- Job: the last piece of a robot arm. It turns with the last joint's hub and carries whatever tool the user bolts on.
- Datum: the plane where the hub's spigot begins, z toward the tool.
- Hub: spigot 99.94, from z 0 to 14, with a 76 pocket in its end, 11 deep. On the pocket's floor stand screw heads 3 high, on a circle of 40, four of them at the angles of the tool's M6. Six radial M4 threads at z 7, from 30° in steps of 60°; a keyway for a 5 mm dowel at z 10, 180°.
- The fixed link ends 1 behind the datum plane, 110 across, and the outline should carry on from it.
- Tool side to ISO 9409-1-50-4-M6: pilot 31.5, four M6 on 50 at 45°, a 6 mm pin on 50 at 90°.
- Two cables with 15 mm plugs and a 4 mm air tube pass through the middle.
- Tool and load 9 kg; peak torque 54 N m. 120 a year.

It is a shallow cup: a ring round the hub and a web for the tool. All its faces are round, so I turn it from 6061-T6 bar.

The ring is 110 outside and 100 inside, so it follows the link's outline and leaves 5 of wall, enough to sink M4 heads. It is 14 deep, so the hub's end bears on the web. The dowel hole is reamed through the ring at z 10.

The web is 8 thick, which puts the tool face at z 22. M6 gets eight turns in it, tapped through; longer screws end in the hub's pocket, but they have only 11 - 3 = 8 past the web before they meet the screw heads there and no longer clamp the tool. So keep a tool's screws to 14 from the tool face. On 50 mm, 54 N m makes 54 / 0.025 = 2,160 N, shared by four screws and the pin.

The standard's 31.5 pilot goes right through as a bore. The plugs pass one after the other, so no second cable opening is needed. The rim has a 2 mm chamfer. Only the outside is painted. The ring's bore, both faces of the web, the pilot and all holes are masked, since 0.05 of paint on each side would take more than the spigot's 0.06 of play.

The part in OpenSCAD (millimetres):

```openscad
// Tool flange. z = 0 is the face on which the joint's reducer seats; the brief's datum lies at z = 22, and the tool face at z = 44.

$fn = 96;
eps = 0.01;

FLANGE_T = 8;
SEAM = 1;
KEY = 5;
KEY_IN = 4;

// ISO 9409-1-50-4-M6
TOOL_CIRCLE = 50;
TOOL_PILOT = 31.5;
TOOL_SCREW = 6;
TOOL_PIN = 6;

// The joint cartridge. Its z runs toward the output, from the face on which the reducer seats.
barrel = 110;
socket = 100;
grip = 14;
radial = 4;
seal_w = 10;
flange_t = 7;
screw = 3;
seal_z = flange_t + screw + 1;
mouth = seal_z + seal_w;  // end of the link that holds the cartridge
hub_z = mouth + SEAM;  // end of the link that it turns

CLEAR = 4.5;  // ISO 273, for the radial screws

FLANGE_Z = hub_z + grip + FLANGE_T;
floor_z = FLANGE_Z - FLANGE_T;
wall = (barrel - socket) / 2 + 0.5;

function sink_d(d) = 2.24 * d + 0.6;  // ISO 10642, with the head 0.3 under the face

// Places on a bolt circle.
module bolt_circle(diameter, count, z, start = 0) {
    for (k = [0 : count - 1])
        rotate([0, 0, start + 360 * k / count])
            translate([diameter / 2, 0, z])
                children();
}

// Places round a barrel that look outward.
module spokes(diameter, count, z, start = 30) {
    bolt_circle(diameter, count, z, start)
        rotate([0, 90, 0])
            children();
}

// A countersunk clearance hole, down from z = 0.
module sunk(d, depth) {
    sink = (sink_d(d) - CLEAR) / 2;
    translate([0, 0, -depth])
        cylinder(d = CLEAR, h = depth);
    translate([0, 0, -sink])
        cylinder(d1 = CLEAR, d2 = sink_d(d) + 2, h = sink + 1);
}

// A hole through the tool face.
module tool_hole(d) {
    translate([0, 0, -FLANGE_T - eps])
        cylinder(d = d, h = FLANGE_T + 2 * eps);
}

module body() {
    rotate_extrude($fn = 360)
        polygon([
            [TOOL_PILOT / 2 + 0.5, FLANGE_Z],
            [barrel / 2 - 2, FLANGE_Z],
            [barrel / 2, FLANGE_Z - 2],
            [barrel / 2, hub_z + 0.3],
            [barrel / 2 - 0.3, hub_z],
            [socket / 2 + 0.5, hub_z],
            [socket / 2, hub_z + 0.5],
            [socket / 2, floor_z],
            [TOOL_PILOT / 2 + 0.5, floor_z],
            [TOOL_PILOT / 2, floor_z + 0.5],
            [TOOL_PILOT / 2, FLANGE_Z - 0.5]
        ]);
}

module socket_holes() {
    spokes(barrel, 6, hub_z + grip / 2)
        sunk(radial, wall);

    // key
    spokes(barrel, 1, hub_z + grip - KEY_IN, 180)
        translate([0, 0, -wall])
            cylinder(d = KEY - 0.03, h = wall + 0.5);
}

module tool_flange_holes() {
    socket_holes();

    bolt_circle(TOOL_CIRCLE, 4, FLANGE_Z, 45)
        tool_hole(TOOL_SCREW);

    // dowel
    translate([0, TOOL_CIRCLE / 2, FLANGE_Z])
        tool_hole(TOOL_PIN + 0.02);
}

difference() {
    body();
    tool_flange_holes();
}
```
